This is the front of a small alarm box on a workshop lifter. It closes a plastic case 88 mm square with 6 mm corner radii, and carries the controls.

Datum: panel centre, y upward.

- Case screws: 2.9 mm tapping screws at ±37.5, ±37.5.
- Three snap-in rocker switches side by side, each body 12.7 wide × 19 high, rim 15 × 21. They are pressed with a thumb, in gloves.
- One snap-in 10 mm lamp with a 13 mm rim, seen from a distance.
- The snap-in parts grip a panel 3 mm thick.
- A battery lies directly behind, from y −41 to −24, and the panel keeps it in its pocket.

The case needs vents at the front. Dry and dusty. 60 a year.

A flat 3 mm sheet suits the snap-in parts and is stiff enough for thumbs and the battery. In aluminium 5052 it is light, and the laser cuts every opening in one go, with no tool to pay for at 60 a year. It is powder coated.

The rockers sit in a row at y 22, spaced 22 mm apart. Their rims stay 7 mm apart, so that a gloved thumb can find one. The openings are 13.2 × 19.4 mm, a few tenths over the bodies.

The lamp has the centre to itself, in a 10.4 mm hole.

Three slots, 56 × 3 mm at 6 mm pitch, lie in the lower half. The upper two vent the case. The lowest, from y −28.5 to −25.5, lies right over the battery and passes little air; it is far narrower than the battery, which stays behind it. The outline follows the case, and four 3.2 mm holes clear the tapping screws.

The part in build123d (millimetres):

```python
"""Alarm panel."""

from build123d import *

TAPPING_CLEAR = 3.2
CASE = 88
CASE_CORNER = 37.5
PANEL_T = 3
ROCKER_X, ROCKER_Y, LAMP_Y, LAMP_D, VENT_Y = (-22, 0, 22), 22, 0, 10, -21
ROCKER_HOLE, LAMP_HOLE = (13.2, 19.4), LAMP_D + 0.4

with BuildPart() as panel:
    with BuildSketch():
        RectangleRounded(CASE, CASE, 6)
        with GridLocations(2 * CASE_CORNER, 2 * CASE_CORNER, 2, 2):
            Circle(TAPPING_CLEAR / 2, mode=Mode.SUBTRACT)
        with Locations(*[(x, ROCKER_Y) for x in ROCKER_X]):
            Rectangle(*ROCKER_HOLE, mode=Mode.SUBTRACT)
        with Locations((0, LAMP_Y)):
            Circle(LAMP_HOLE / 2, mode=Mode.SUBTRACT)
        with Locations((0, VENT_Y)), GridLocations(0, 6, 1, 3):  # vents
            SlotOverall(56, 3, mode=Mode.SUBTRACT)
    extrude(amount=PANEL_T)

result = panel.part
```
